On a stacker's two-stage mast, cross ties on the moving inner mast pass close behind a fixed tie and could shear a hand. The left half of that opening needs a screen, 300 a year, through which a fitter can still inspect the chains.

Datum: x from the fork face toward the body, y left from the centre line, z from the floor.
- The fixed tie's front face is at x = 270, z = 1,560 to 1,610, with M6 threads at y = 125, 215 and 305, z = 1,585.
- A sensor column covers y = 0 to 110, with its rear face at x = 280.
- The mast's upright ends at x = 230 in front and at y = 347 outside. Close the side as far as there.
- The body's cap below reaches z = 1,373 inside y = 172, and falls to z = 1,358 at y = 250 and beyond.
- The moving top plate rests at z = 1,790.
- Indoor use; no load but a leaning hand.

The fitter has to see through it, so the guard is clear PET sheet, 4 mm thick, laser-cut and bent hot over a form. One bend is enough. The front lies on the tie at x = 270, and a wing turns back along the side to x = 232, 2 mm short of the upright. The inside of the bend has a radius of 8 mm, twice the thickness.

The front runs in to y = 100. It so ends 10 mm behind the column's edge, with a 6 mm gap to the column, and no hand gets round it.

It stands from z = 1,366 to 1,785, which is 5 mm below the resting top plate. The lower edge steps up to 1,380 near the middle and clears the cap's hump by 7 mm. The three screw holes are 6.6 mm, which gives M6 screws some play.

CAD program (CadQuery, mm):

```python
"""Left guard."""

import cadquery as cq

FREE = {3: 3.4, 4: 4.5, 5: 5.5, 6: 6.6, 8: 9, 10: 11, 12: 13.5, 16: 17.5}  # clearance holes
MAST_FRONT = 230
OUTER_Y = 347
OUTER_TOP = 1785
TOP_TIE_Z, TOP_TIE_W, TOP_TIE_H = 1560, 40, 50
CHAIN_R = 65
SHEAVE_X = 185
MAST_GUARD_T, MAST_GUARD_Y, MAST_GUARD_Z, MAST_GUARD_HUMP, MAST_GUARD_SCREWS = 4, 100, (1366, OUTER_TOP), 1380, (125, 215, 305)
CAP_DECK = 44
HUMP_ROWS = [(CAP_DECK, 16, 226, 250, 50), (58, 22, 214, 172, 30), (62, 27, 207, 150, 24)]

t, face, (low, top) = MAST_GUARD_T, SHEAVE_X + CHAIN_R + TOP_TIE_W / 2, MAST_GUARD_Z
wing = OUTER_Y + 2 * t

# bent sheet, with an inside bend radius of 2 t
guard = (
    cq.Workplane("XY", origin=(0, 0, low))
    .moveTo(MAST_FRONT + 2, wing)
    .lineTo(face - 2 * t, wing)
    .tangentArcPoint((2 * t, -2 * t))
    .lineTo(face, MAST_GUARD_Y)
    .lineTo(face + t, MAST_GUARD_Y)
    .lineTo(face + t, wing - 2 * t)
    .tangentArcPoint((-3 * t, 3 * t))
    .lineTo(MAST_FRONT + 2, wing + t)
    .close()
    .extrude(top - low)
)

# clearance over the hump
hump = (
    cq.Workplane("YZ")
    .polyline([(0, low), (HUMP_ROWS[0][3], low), (HUMP_ROWS[1][3], MAST_GUARD_HUMP), (0, MAST_GUARD_HUMP)])
    .close()
    .extrude(face + 2 * t)
)

# screw holes into the top tie
screws = (
    cq.Workplane("YZ")
    .pushPoints([(y, TOP_TIE_Z + TOP_TIE_H / 2) for y in MAST_GUARD_SCREWS])
    .circle(FREE[6] / 2)
    .extrude(face + 2 * t)
)

result = guard.cut(hump).cut(screws)
```
